This part holds a window robot's fan motor and leads its damp exhaust past the electrics. 50,000 a year. Datum: fan axis, z from the pane. Below is a round well of 36 mm radius, open at z 36; the impeller in it has 32.5 mm radius and ends at z 35.6 at its rim, but at z 34.4 within 29 mm radius. Four seats for 2.9 mm screws lie at z 36, on radius 41.5 at 69°, 137°, 249° and 317°. The motor stands upright, its face at z 40.5: can 35.8 × 50 mm, boss 13 mm, two M3 holes 25 mm apart. It turns at 22,500 rpm with 0.02 N m and sheds 16 W, which the 6.5 l/s of exhaust must carry off. At z 79.6 a ring of the shell, 24.15 mm in radius, comes down to meet you. The motor's four leads, 1.5 mm thick, leave near the top; other leads, 1.1 and 1.5 mm thick, pass on both flanks.

Heat and vibration rule out ABS, so I mould this in glass-filled nylon. One piece does both jobs: a hood over the impeller narrows into a chimney, whose wall thins from 2.2 mm at the foot to 1.4 mm at the top, and the motor stands inside it.

The motor's face is screwed to a 3 mm plate with a shallow cup round the can. Six vanes, 1.4 mm thick, carry the cup. Between cup and chimney about 520 mm² stay open, so the air passes at about 12 m/s and then sweeps the can over its length.

Below, a spigot of 35.9 mm radius enters the well by 1.6 mm and centres the fan; four ears, 2.5 mm thick, take the screws. Above, the chimney ends at z 83 and receives the shell's ring over 3.4 mm, so damp air has no easy way out sideways.

Four slots in the chimney's top let the motor's leads out. Four combs on its outside hold the passing ones. The mould's halves meet between the vanes.

The part in CadQuery (millimetres):

```python
"""Fan mount."""

import math
import cadquery as cq

DRAFT = 0.6  # on ribs and bosses
SPLIT = 33  # the well's mouth and the screws' seats lie 3 above this height
SPIGOT_Z = 79.6
CLEAR = 3.3
FLANGE_TOP = SPLIT + 3
FAN_EAR_D = 6.8
FAN_EAR_R = 41.5
LID_FAN_ANGLE, COVER_FAN_ANGLE = 69, 137  # two of the fan's screws also hold lids beside the well, and two the cover that the well is part of
FAN_MOTOR = dict(d=35.8, boss=13, screws=25, thread=3)
WELL_R = 36
FAN_Z, FAN_PLATE = 40.5, 3  # front face of the fan motor
MOUNT_WAIST, MOUNT_TOP, MOUNT_THROAT_R, MOUNT_EAR_T, VANES = 46, 83, 24, 2.5, 6
CHIMNEY_T = 1.4
POWER_CORE, SMALL_CORE = 1.5, 1.1
COMB_T, COMB_TOOTH, COMB_DEPTH = 1.8, 1.1, 4
MOUNT_COMB, MOUNT_COMB_Z, MOUNT_COMB_ANGLES = (POWER_CORE, POWER_CORE, SMALL_CORE, SMALL_CORE), 49, (205, 160, 340, 25)
FAN_LEAD_X = [2.6 * (k - 1.5) for k in range(4)]  # slots in the top of the fan mount, which the shell's spigot closes
ENDS = (0, 180)  # each ear has its like half a turn round
FAN_EAR_ANGLES = [angle + turn for angle in (LID_FAN_ANGLE, COVER_FAN_ANGLE) for turn in ENDS]


def outline(corners):
    """A closed outline; a corner's third number rounds it."""
    points = [corner[:2] for corner in corners]
    sketch = cq.Sketch().polygon([*points, points[0]])
    for x, y, *rounding in corners:
        if rounding:
            sketch = sketch.vertices(cq.selectors.NearestToPointSelector((x, y, 0))).fillet(rounding[0]).reset()
    return sketch


def turned(corners):
    return cq.Workplane("XZ").placeSketch(outline(corners)).revolve(360, (0, 0, 0), (0, 1, 0))


def lean(height, angle=DRAFT):
    return abs(height) * math.tan(math.radians(angle))


def block(x, y, root, tip, draft=DRAFT):
    """A drafted rib or pad that spans x and y at its tip."""
    grow = 2 * lean(tip - root, draft)
    plane = cq.Plane(origin=(sum(x) / 2, sum(y) / 2, root), xDir=(1, 0, 0), normal=(0, 0, math.copysign(1, tip - root)))
    return (
        cq.Workplane(plane)
        .rect(abs(x[1] - x[0]) + grow, abs(y[1] - y[0]) + grow)
        .extrude(abs(tip - root), taper=draft)
    )


def comb_slots(cores):
    return [COMB_TOOTH * (k + 1) + sum(cores[:k]) + d / 2 for k, d in enumerate(cores)]


def comb(cores, root):
    """The slots lie side by side along x, with their floors at z = 0."""
    part = block((0, sum(cores) + COMB_TOOTH * (len(cores) + 1)), across(COMB_T), root, COMB_DEPTH)
    for x, d in zip(comb_slots(cores), cores):
        part = part.cut(block(across(d, x), across(2 * COMB_T), COMB_DEPTH + 1, 0))
    return part


def across(width, centre=0):
    return centre - width / 2, centre + width / 2


def make_fan_mount():
    """A hood over the impeller and a chimney, which leads the damp air along the motor and out of the neck, past the electrics; vanes carry the motor's cup."""
    can_r, plate = FAN_MOTOR["d"] / 2 + 0.1, FAN_Z - FAN_PLATE
    mouth = MOUNT_THROAT_R + lean(MOUNT_TOP - MOUNT_WAIST)
    chimney_foot = mouth + CHIMNEY_T + lean(MOUNT_TOP - MOUNT_WAIST)
    mount = turned([
        (0, FLANGE_TOP - 1.6), (WELL_R - 0.4, FLANGE_TOP - 1.6), (WELL_R - 0.12, FLANGE_TOP - 1.2), (WELL_R - 0.1, FLANGE_TOP), (WELL_R + 1.2, FLANGE_TOP),
        (WELL_R + 0.9, MOUNT_WAIST - 2.4, 5), (chimney_foot, MOUNT_WAIST + 1.7, 2), (mouth + CHIMNEY_T, MOUNT_TOP), (0, MOUNT_TOP)])

    lead_comb = comb(MOUNT_COMB, MOUNT_WAIST - 5 - MOUNT_COMB_Z).translate((MOUNT_THROAT_R + CHIMNEY_T + 0.2, 0, MOUNT_COMB_Z))
    for angle in MOUNT_COMB_ANGLES:
        mount = mount.union(lead_comb.rotate((0, 0, 0), (0, 0, 1), angle))

    mount = mount.cut(turned([
        (0, FLANGE_TOP - 1.6), (WELL_R - 1.2, FLANGE_TOP - 1.6), (WELL_R - 1.35, MOUNT_WAIST - 4, 3), (MOUNT_THROAT_R, MOUNT_WAIST), (mouth, MOUNT_TOP - 0.8),
        (mouth + 0.5, MOUNT_TOP), (0, MOUNT_TOP)]))
    for x in FAN_LEAD_X:
        mount = mount.cut(block(across(POWER_CORE, x), (can_r, WELL_R), MOUNT_TOP + 1, SPIGOT_Z - POWER_CORE - 0.1))

    mount = mount.union(turned([
        (0, plate), (can_r + 1.8, plate, 1.5), (can_r + 2, MOUNT_WAIST), (can_r + 0.5, MOUNT_WAIST), (can_r + 0.1, MOUNT_WAIST - 0.5), (can_r, FAN_Z), (0, FAN_Z)]))
    vane = block((can_r + 1, WELL_R), across(1.4), MOUNT_WAIST, plate + 1).intersect(
        turned([(0, plate), (WELL_R, plate), (WELL_R, MOUNT_WAIST - 3.5), (MOUNT_THROAT_R, MOUNT_WAIST + 1), (0, MOUNT_WAIST + 1)]))
    for k in range(VANES):
        mount = mount.union(vane.rotate((0, 0, 0), (0, 0, 1), 15 + k * 360 / VANES))

    flange = cq.Workplane("XY", origin=(0, 0, FLANGE_TOP))
    ear = (
        flange.center(FAN_EAR_R - 6, 0)
        .slot2D(12 + FAN_EAR_D, FAN_EAR_D)
        .extrude(MOUNT_EAR_T)
        .cut(cq.Workplane("XY", origin=(0, 0, FLANGE_TOP)).circle(WELL_R + 0.4).extrude(MOUNT_EAR_T))
        .cut(cq.Workplane("XY", origin=(FAN_EAR_R, 0, FLANGE_TOP)).circle(CLEAR / 2).extrude(MOUNT_EAR_T))
    )
    for angle in FAN_EAR_ANGLES:
        mount = mount.union(ear.rotate((0, 0, 0), (0, 0, 1), angle))

    boss_r = FAN_MOTOR["boss"] / 2 + 0.05
    mount = mount.cut(turned([(0, FAN_Z), (boss_r + 0.4, FAN_Z), (boss_r, FAN_Z - 0.4), (boss_r, plate), (0, plate)]))
    return mount.cut(
        cq.Workplane("XY", origin=(0, 0, plate))
        .pushPoints([(x, 0) for x in across(FAN_MOTOR["screws"])])
        .circle((FAN_MOTOR["thread"] + 0.4) / 2)
        .extrude(FAN_PLATE)
    )


result = make_fan_mount()
```
